We need the left side beam of a spraying drone's frame; it climbs 12.5° toward the tail. Datum: the beam's middle, y rearward along it, z up and square to it.

Hinge brackets, 60 mm apart, grip it above and below at both ends, with 5 mm bolts at y = ±192 and ±218 and 6 mm dowels at ±205. Nearly upright crossbeams leave it 485 mm, measured level. A load cell stands centrally on top, on M4 screws at y = 34 and 66. Two arm clips hang on the outer side, on M4 screws at (y, z) = (−128.9, −4.1), (−122.6, 13.8), (122.6, −13.8) and (128.9, 4.1). M5 screws at (105, −18.5) and (113.2, 18.5) hold a cross member inboard.

Full thrust bends the middle with up to 200 N m. Fertiliser and rain. 20,000 a year.

The brackets fix the height at 60 mm, and bending in that plane suits a tall box. A 25 × 60 × 2 mm section in 6061-T6, its outer corners rounded to 2.5 mm, has a modulus of 4,606 mm³, so 200 N m gives 43 MPa, and about 50 MPa beside a load-cell hole. It is sawn from stock section, drilled in a jig and anodised.

The ends are cut at 12.5° so that they stand upright; 496 mm along the axis is then 484 mm level, inside the 485.

Bolts would crush a hollow beam. At each one the lower wall has an 8 mm hole for a spacer sleeve that stands against the upper wall, which has only a 5.5 mm hole. The walls are too thin for threads, so the M4 positions are countersunk for rivet nuts. The cross member's screw heads pass 9.5 mm holes in the outer wall and bear on the inner one, which keeps that joint short and stiff.

The model, in FreeCAD:

```python
"""Side beam left."""

import math

import FreeCAD as App
import Part
from FreeCAD import Vector

DOWN = Vector(0, 0, -1)
CLEAR = {5: 5.5}  # ISO 273 medium
HINGE_X = 235
FRONT_HINGE, REAR_HINGE = (-335, 340), (210, 444)  # y and z of the hinge pins
HINGE_LEAN = 4.5  # the front arms dip and the rear arms rise as they fold
ARM_OFFSET = 20
ARM_SKEW = 2.5
TUBE_START = 44
BEAM_W, BEAM_H, BEAM_WALL, BEAM_R, BEAM_SLOPE = 25, 60, 2, 2.5, 12.5


def tan(angle):
    return math.tan(math.radians(angle))


def frame(x, y, z, lean=0):
    """A placement at a point, turned about x."""
    return App.Placement(Vector(x, y, z), App.Rotation(Vector(1, 0, 0), lean))


ENDS = (frame(0, *FRONT_HINGE, -HINGE_LEAN), frame(0, *REAR_HINGE, 180 - HINGE_LEAN))  # y points to the middle of the frame
MIDDLE = frame(0, (FRONT_HINGE[0] + REAR_HINGE[0]) / 2, (FRONT_HINGE[1] + REAR_HINGE[1]) / 2, BEAM_SLOPE)


def hole(at, along, d, depth, countersink=None):
    """A cutter for a round hole, with a 90 degree countersink if given."""
    at, along = Vector(*at), Vector(*along)
    if countersink is None:
        return Part.makeCylinder(d / 2, depth, at, along)
    sink = (countersink - d) / 2
    mouth = Part.makeCone(countersink / 2, d / 2, sink, at, along)
    return mouth.fuse(Part.makeCylinder(d / 2, depth - sink, at + along * sink, along))


BEAM_TOP = BEAM_H / 2
SIDE_LENGTH = 496
SIDE_BOLTS = (218, 192)
DOWEL_D = 6
SIDE_DOWEL = sum(SIDE_BOLTS) / 2
MID_BEAM = frame(0, 54, MIDDLE.Base.z + (44 - MIDDLE.Base.y) * tan(BEAM_SLOPE))  # on its rear face
MID_W = 20
MID_SCREW = 19
CELL_SCREW = 16
SIDE_CELL_Y = 50
CLIP_AT = 100
CLIP_SCREWS = (36, 55)
CLIPS = [end * frame(HINGE_X + ARM_OFFSET, TUBE_START, 0, -ARM_SKEW) * frame(0, CLIP_AT, 0, 90) for end in ENDS]  # on the folded arm's axis
SLEEVE_D = 8


def nut_hole(at, along, depth=4):
    """The hole for a countersunk M4 rivet nut."""
    return hole(at, along, 6, depth, countersink=8)


def sleeve_holes(x, y, up=1):
    """A sleeve goes in through the lower wall and stands against the upper one."""
    return [hole((x, y, up * BEAM_TOP), (0, 0, -up), CLEAR[5], 4), hole((x, y, -up * BEAM_TOP), (0, 0, up), SLEEVE_D, 4)]


def dowel_holes(x, y):
    return [hole((x, y, s * BEAM_TOP), (0, 0, -s), DOWEL_D, 4, countersink=DOWEL_D + 0.8) for s in (1, -1)]


def on_side_beam(place, *at):
    spot = (MIDDLE.inverse() * place).multVec(Vector(*at))
    return spot.y, spot.z


def side_holes():
    outer, inward, outward = BEAM_W / 2, (-1, 0, 0), (1, 0, 0)
    holes = [*(h for s in (1, -1) for y in SIDE_BOLTS for h in sleeve_holes(0, s * y)), *dowel_holes(0, SIDE_DOWEL), *dowel_holes(0, -SIDE_DOWEL),
             *(nut_hole((0, SIDE_CELL_Y + s * CELL_SCREW, BEAM_TOP), DOWN) for s in (1, -1)),
             *(nut_hole((outer, *on_side_beam(clip, 0, y, 0)), inward) for clip in CLIPS for y in CLIP_SCREWS)]
    for s in (1, -1):  # the middle beam's screws pass the outer wall and bear on the inner one
        spot = on_side_beam(MID_BEAM, 0, -MID_W / 2, s * MID_SCREW)
        holes += [hole((outer, *spot), inward, 9.5, 4), hole((-outer, *spot), outward, CLEAR[5], 4)]
    return holes


def rounded_bar(width, height, radius):
    """A bar along y with rounded long edges, centred on the origin."""
    length = SIDE_LENGTH + 40
    bar = Part.makeBox(width, length, height, Vector(-width / 2, -length / 2, -height / 2))
    return bar.makeFillet(radius, [e for e in bar.Edges if e.BoundBox.YLength > length / 2])


def side_beam():
    tube = rounded_bar(BEAM_W, BEAM_H, BEAM_R).cut(
        rounded_bar(BEAM_W - 2 * BEAM_WALL, BEAM_H - 2 * BEAM_WALL, BEAM_R - BEAM_WALL))
    # both ends slope with the beam
    end, lean = SIDE_LENGTH / 2, BEAM_H * tan(BEAM_SLOPE)
    side_view = Part.makePolygon([
        Vector(-BEAM_W, -end - lean, -BEAM_H),
        Vector(-BEAM_W, end - lean, -BEAM_H),
        Vector(-BEAM_W, end + lean, BEAM_H),
        Vector(-BEAM_W, -end + lean, BEAM_H),
        Vector(-BEAM_W, -end - lean, -BEAM_H),
    ])
    beam = tube.common(Part.Face(side_view).extrude(Vector(2 * BEAM_W, 0, 0)))
    return beam.cut(side_holes())


result = side_beam()
Part.show(result)
```
